The block joins a clamp's swinging arm to the plate that carries the gripping pads. Take the arm's face as u = 0, running toward the panel, and the plate's seat as h = 0, running up; sizes in mm.

- Arm: face 20 wide, from below the seat to h 71. Dowels of 6 mm at h 32.2 and 62.2; M8 screws at h 17.2 and 47.2, reaching 12 into the block.
- Jaw plate: 39 × 50 × 14, from u 33.5 to 72.5, packed down by 0.1 to 1.5. Two M6 at u 41.5, 15 either side of the middle, and a 6 mm dowel between them.

The panel pushes up at u 59.5 with 4.7 kN, and statically with 24.3 kN. The block swings with the arm, so weight counts. Weld spatter falls on it. 1,000 a year.

Stiffness and good threads matter more here than strength. At the 20 mm wide root, 24.3 kN × 59.5 mm over a section 72 mm high, less its holes, gives about 90 MPa. Plain C45 bar, milled, is enough.

The block is 61.5 mm long and 72.2 high. It is 48.5 wide over the jaw plate and narrows to the arm's 20 mm. The height gives the arm's screws a long lever against tilting.

A lip hangs 3.5 mm below the seat along the plate's edge nearest the arm. With the thickest packing it still overlaps by 2 mm, of which the chamfers leave 1.2 mm flat, so it backs the plate at every setting.

A slot 21 × 11 in the panel end and a bevel above it take off about 0.2 kg, far from the pivot. The holes for the arm's dowels are reamed in the set-up that faces their seat, and the dowels are pressed in 12 mm deep holes.

CAD program (build123d, mm):

```python
"""Jaw block, in the clamp's coordinates: x runs from the panel toward the arm, y from the block's middle, z up.

The arm's face, u = 0, is at x = 150.5, and the plate's seat, h = 0, at z = 97.3: u = 150.5 - x, h = z - 97.3.
"""

import math
from build123d import *

PITCH = {2: 0.4, 2.5: 0.45, 3: 0.5, 5: 0.8, 6: 1.0, 8: 1.25}
DRILL_POINT = 140
LEAD_IN = 0.4  # chamfer at the mouths of tapped and reamed holes
EDGE = 0.4
PRESS = 0.02
PIVOT_X, PIVOT_Z = 144.5, 10
ARM_X0 = 6
ARM_TIP = 158.5
ARM_W = 20
ARM_HOLE_END, ARM_HOLE_PITCH = 9, 15  # standard arm pattern: 6 H7 and 9 in turn
ARM_DOWELS = [ARM_TIP - ARM_HOLE_END - k * ARM_HOLE_PITCH for k in (0, 2)]
ARM_SCREWS = [ARM_TIP - ARM_HOLE_END - k * ARM_HOLE_PITCH for k in (1, 3)]
FIXED_JAW_TOP = 77.5
PAD_SIZE = (26, 18, 5)
PANEL_T = 0.6  # the sheet that the jaws are made for
PAD_BITE = 0.3  # what the toggle's play, the arm and the pads give together as the clamp locks on the panel
JAW_SHIM_T = 0.5  # picked from 0.1 to 1.5 in steps of 0.05, to set the grip and to take up wear
JAW_PLATE_X1 = 117
JAW_PLATE_T = 14
PAD_Z = FIXED_JAW_TOP + PANEL_T - PAD_BITE
JAW_PLATE_Z = PAD_Z + PAD_SIZE[2]
JAW_SCREW_X = 109
JAW_SCREW_Y = 15
DOWEL_HOLE, BLOCK_THREADS = 12, {6: 11, 8: 14}  # depths
BLOCK_W, BLOCK_X0, BLOCK_WAIST, BLOCK_X1 = 48.5, 89, (123.5, 134), PIVOT_X + ARM_X0
BLOCK_Z0, BLOCK_TOP, BLOCK_LIP = JAW_PLATE_Z + JAW_PLATE_T + JAW_SHIM_T, 166, 3.5
BLOCK_BEVEL, BLOCK_SLOT, BLOCK_BLEND = (24.5, 23), (21, 11), 10.5  # along x and z; width and depth; radius
X = Vector(1, 0, 0)
Z = Vector(0, 0, 1)


def rounded_path(corners, closed=True):
    """Lines through the corners (u, v), with an arc at each corner (u, v, radius)."""
    spots, runs = [Vector(*c[:2]) for c in corners], []
    for k, (corner, spot) in enumerate(zip(corners, spots)):
        if len(corner) == 2:
            runs.append((spot,))
            continue
        back, on = (spots[k - 1] - spot).normalized(), (spots[(k + 1) % len(spots)] - spot).normalized()
        half, radius = math.acos(back.dot(on)) / 2, corner[2]
        crown = spot + (back + on).normalized() * radius * (1 / math.sin(half) - 1)
        runs.append((spot + back * radius / math.tan(half), crown, spot + on * radius / math.tan(half)))
    return joined(runs, closed)


def joined(runs, closed):
    edges = []
    for k, run in enumerate(runs):
        if len(run) == 3:
            edges.append(Edge.make_three_point_arc(*run))
        following = runs[(k + 1) % len(runs)][0]
        if (closed or k + 1 < len(runs)) and (following - run[-1]).length > 1e-6:
            edges.append(Edge.make_line(run[-1], following))
    return Wire(edges)


def facing_up(wire):
    face = Face(wire)
    return face if face.normal_at().Z > 0 else -face


def outline(corners):
    return facing_up(rounded_path(corners))


def flank(y):
    """The sketch plane (x, z) that lies y from the block's middle, toward -Y."""
    return Plane.XZ.offset(y)


def mouth(point, out):
    """The place of a hole or a screw: on a face at point, with out pointing away from the work."""
    return Plane(origin=point, z_dir=out).location


def turned(corners):
    """A solid of revolution about z from corners (radius, z)."""
    with BuildPart() as solid:
        with BuildSketch(Plane.XZ):
            add(outline(corners))
        revolve(axis=Axis.Z)
    return solid.part


def point_of(d):
    return d / 2 / math.tan(math.radians(DRILL_POINT / 2))


def drilled(d, depth, lead=0.0):
    """A drilled or reamed hole with the drill's point below its depth."""
    rim = [(d / 2 + lead, 0), (d / 2, -lead)] if lead else [(d / 2, 0)]
    return turned([(0, 0), *rim, (d / 2, -depth), (0, -depth - point_of(d))])


def tap_drill(d, pitch=None):
    return round(d - (pitch or PITCH[d]) + 1e-6, 2 if d < 3 else 1)


def pilot_depth(d, depth, pitch=None):
    return depth + 1.6 * (pitch or PITCH[d])


def tapped(d, depth, pitch=None, core=None, deep=None):
    """A tapped hole: the thread at its major diameter, and the tap drill beyond it."""
    core, deep = core or tap_drill(d, pitch), deep or pilot_depth(d, depth, pitch)
    lead = min(LEAD_IN, d / 12)
    return turned([(0, 0), (d / 2 + lead, 0), (d / 2, -lead), (d / 2, -depth), (core / 2, -depth), (core / 2, -deep), (0, -deep - point_of(core))])


def block_plan():
    side = [(BLOCK_X0, BLOCK_W / 2), (BLOCK_WAIST[0], BLOCK_W / 2), (BLOCK_WAIST[1], ARM_W / 2, BLOCK_BLEND), (BLOCK_X1, ARM_W / 2)]
    return side + [(x, -y, *radius) for x, y, *radius in reversed(side)]


low = BLOCK_Z0 - BLOCK_LIP
with BuildPart() as block:
    with BuildSketch(Plane.XY.offset(low)):
        add(outline(block_plan()))
        with Locations((BLOCK_X0, 0)):
            Rectangle(2 * BLOCK_SLOT[1], BLOCK_SLOT[0], mode=Mode.SUBTRACT)
    extrude(amount=BLOCK_TOP - low)
    with BuildSketch(flank(0)):
        add(outline([(BLOCK_X0, BLOCK_TOP - BLOCK_BEVEL[1]), (BLOCK_X0 + BLOCK_BEVEL[0], BLOCK_TOP), (BLOCK_X0, BLOCK_TOP)]))
        add(outline([(BLOCK_X0, low), (JAW_PLATE_X1, low), (JAW_PLATE_X1, BLOCK_Z0), (BLOCK_X0, BLOCK_Z0)]))  # rebate for the jaw plate
    extrude(amount=BLOCK_W, both=True, mode=Mode.SUBTRACT)
    ends, fronts = block.faces().filter_by(Axis.Z).sort_by(Axis.Z), block.faces().filter_by(Axis.X).group_by(Axis.X)
    bevel = block.faces().filter_by(lambda f: f.normal_at().X < -0.1 and f.normal_at().Z > 0.1)
    lengthwise = ShapeList([ends[-1], *fronts[0], *bevel]).edges().filter_by(Axis.Y, reverse=True)
    chamfer([*lengthwise, *ends[0].edges(), *fronts[-1].edges()], EDGE)  # all square edges but those that the jaw plate covers
    with Locations(*[mouth((BLOCK_X1, 0, PIVOT_Z + z), X) for z in ARM_SCREWS]):
        add(tapped(8, BLOCK_THREADS[8]), mode=Mode.SUBTRACT)
    with Locations(*[mouth((BLOCK_X1, 0, PIVOT_Z + z), X) for z in ARM_DOWELS]):
        add(drilled(6 - PRESS, DOWEL_HOLE, LEAD_IN), mode=Mode.SUBTRACT)
    with Locations(*[mouth((JAW_SCREW_X, side * JAW_SCREW_Y, BLOCK_Z0), -Z) for side in (1, -1)]):
        add(tapped(6, BLOCK_THREADS[6]), mode=Mode.SUBTRACT)
    with Locations(mouth((JAW_SCREW_X, 0, BLOCK_Z0), -Z)):
        add(drilled(6 - PRESS, DOWEL_HOLE, LEAD_IN), mode=Mode.SUBTRACT)

result = block.part
```
